A relief valve's adjusting screw sticks out of its lock nut and needs a cover against mud, rain and idle fingers. The screw is M8. Measured from the lock nut's outer face, it stands out 10.7 to 14.7 mm, depending on the setting.

The lock nut is 13 mm across flats, and its outer face is flat over a 12.4 mm circle. The cover should tighten against that face and come off with a spanner when the valve is adjusted. No oil pressure reaches it; its only load is its own tightening. Make 3,000 a year.

A closed nut on the screw's own thread needs no further fixing. I turn it from 12 mm hexagon bar in free-cutting steel and paint it black; the bar supplies the spanner flats and leaves 2 mm of wall over the thread.

The longest projection is 14.7 mm, so 18 mm of full thread lets the nut reach its seat at every setting with 3.3 mm to spare. The drill runs on to 21 mm to give the tap room. With a length of 25.5 mm the closed end is still about 3.3 mm thick at the drill's tip.

The first 1.5 mm is turned round to 11.4 mm, so the seat lies wholly on the lock nut's flat.

The part in OpenSCAD (millimetres):

```openscad
// Cap nut.

$fn = 96;

M8 = [8, 1.25, 6.8];
POINT = 140; // drill point
CAP_NUT_L = 25.5;
CAP_NUT_HEX = 12;
CAP_NUT_LEAD = 1.5;
CAP_NUT_TAP = 18;
CAP_NUT_DRILL = 21;
CAP_NUT_R = CAP_NUT_HEX / 2 - 0.3;
eps = 0.01;

// A round piece about Z, from [radius, height] corners.
module spun(corners) {
    rotate_extrude() polygon(corners);
}

// Height of a drill's cone.
function point(d) = d / 2 / tan(POINT / 2);

// A blind tapped hole, down from the origin.
module tapped(thread, tap, drill) {
    r = thread[0] / 2;
    core = thread[2] / 2;
    spun([
        [0, eps], [r, eps], [r, -tap], [core, -tap],
        [core, -drill], [0, -drill - point(2 * core)]
    ]);
}

// The 30 degree chamfer on a hexagon's corners at the face z, running out along way.
function bevel(flats, z, way) = [
    [flats / 2 - 0.3, z],
    [flats / 2 + 2.3, z + way * 2.6 * tan(30)]
];

// A length of hexagon bar, chamfered at both ends.
module hexagon(flats, z0, z1) {
    low = bevel(flats, z0, 1);
    high = bevel(flats, z1, -1);
    intersection() {
        translate([0, 0, z0])
            cylinder(h = z1 - z0, d = flats / cos(30), $fn = 6);
        spun([[0, z0], low[0], low[1], high[1], high[0], [0, z1]]);
    }
}

difference() {
    union() {
        hexagon(CAP_NUT_HEX, CAP_NUT_LEAD, CAP_NUT_L);
        cylinder(h = CAP_NUT_LEAD + eps, r = CAP_NUT_R);
    }
    rotate([180, 0, 0]) tapped(M8, CAP_NUT_TAP, CAP_NUT_DRILL);
}
```
